Design the screw that pulls a centrifuge rotor onto its drive: 2.5 kN at 5 N m, by hand, several times a day. Heights are from the floor of the bronze thrust cup that takes your load.

- Drive: tapped M10 x 1.5, its end at -92 mm. Undone, you must rise clear of it.
- Cup and nut: 10.2 mm holes; the cup's has a 0.5 mm chamfer. The nut ends at -32 mm. A DIN 6799 clip for an 8 mm groove, 1 mm thick, stops your rise there.
- Spring: stands on the cup, 15.8 mm inside, and lifts the handle.
- Handle: underside at +13 mm when tight and +25 mm when lifted. Its socket is 10.1 mm across and 12.5 mm deep, with a 0.5 mm chamfer at the mouth, crossed by a 5 mm dowel 6 mm above the underside.

The dowel mustn't carry the clamp load. 2,000 a year.

To spare the dowel, the clamp load needs its own shoulder. A 15 mm stem, 13 mm long, sits between cup and handle. Its lower face presses on the cup, its upper face meets the handle, and its side guides the spring. The dowel then sees 5 N m / 10 mm = 500 N at each side.

The tip lies 103 mm below the shoulder. That puts 11 mm into the drive when tight and leaves 1 mm clear after the 12 mm rise: 11 / 1.5 = 7.3 turns free the thread, and the spring lifts the last 1 mm.

The clip's groove, 8 mm across, lies between shoulder and thread, so it carries the full load: 2,500 / 50 = 50 MPa in tension and at most 50 MPa in torsion. 17-4PH bar, bought aged, has plenty in hand and keeps its thread through daily use.

Everything is turned in line, with 0.5 mm radii at the stem's ends and chamfered tips. The cross hole is 5.02 mm, a slip fit.

The part in CadQuery (millimetres):

```python
"""Tie-down screw; z = 0 is its tip, and the cup's floor meets the shoulder at z = 103."""

import cadquery as cq

PIVOT_Z = 92
YOKE_HALF = 21
PIN_DROP = 1
RECESS_Z = 42
YOKE_Z = PIVOT_Z + PIN_DROP
UPPER_Z = YOKE_Z + YOKE_HALF
NUT_Z = UPPER_Z + RECESS_Z
NUT_H = 14
NUT_SHANK = 25
CUP_SUNK = 9
CUP_FLOOR = 2
SCREW_D = 10
SCREW_L = 128
SCREW_TRAVEL = 12
CLIP_D = 8
CLIP_T = 1
SPRING_L = 25
STEM_D = 15
STEM_L = SPRING_L - SCREW_TRAVEL
STEM_ROOT = 0.5
SOCKET_L = 12
DOWEL_Z = 6
DOWEL_SLIP = 5.02
CUP_Z = NUT_Z + NUT_H - CUP_SUNK
SPRING_Z = CUP_Z + CUP_FLOOR
HANDLE_Z = SPRING_Z + SPRING_L
SCREW_Z = HANDLE_Z + SOCKET_L - SCREW_L
CLIP_Z = NUT_Z - NUT_SHANK - CLIP_T


def screw_outline():
    """The stem guides the spring and clamps the rotor through the cup, so the dowel bears the torque and the spring's lift, but no clamp load."""
    r, stem, top = SCREW_D / 2, STEM_D / 2, SCREW_L - SOCKET_L
    clip = CLIP_Z - SCREW_Z
    return (
        cq.Workplane("XZ")
        .lineTo(r - 1, 0)
        .lineTo(r, 1)
        .lineTo(r, clip)
        .lineTo(CLIP_D / 2, clip)
        .lineTo(CLIP_D / 2, clip + CLIP_T + 0.05)
        .lineTo(r, clip + CLIP_T + 0.05)
        .lineTo(r, top - STEM_L - STEM_ROOT)
        .tangentArcPoint((STEM_ROOT, STEM_ROOT))
        .lineTo(stem, top - STEM_L)
        .lineTo(stem, top)
        .lineTo(r + STEM_ROOT, top)
        .tangentArcPoint((-STEM_ROOT, STEM_ROOT))
        .lineTo(r, SCREW_L - 1)
        .lineTo(r - 1, SCREW_L)
        .lineTo(0, SCREW_L)
        .close()
    )


dowel_hole = (
    cq.Workplane("XZ", origin=(0, 0, SCREW_L - SOCKET_L + DOWEL_Z))
    .circle(DOWEL_SLIP / 2)
    .extrude(SCREW_D, both=True)
)

screw = screw_outline().revolve(360, (0, 0, 0), (0, 1, 0)).cut(dowel_hole)

result = screw
```
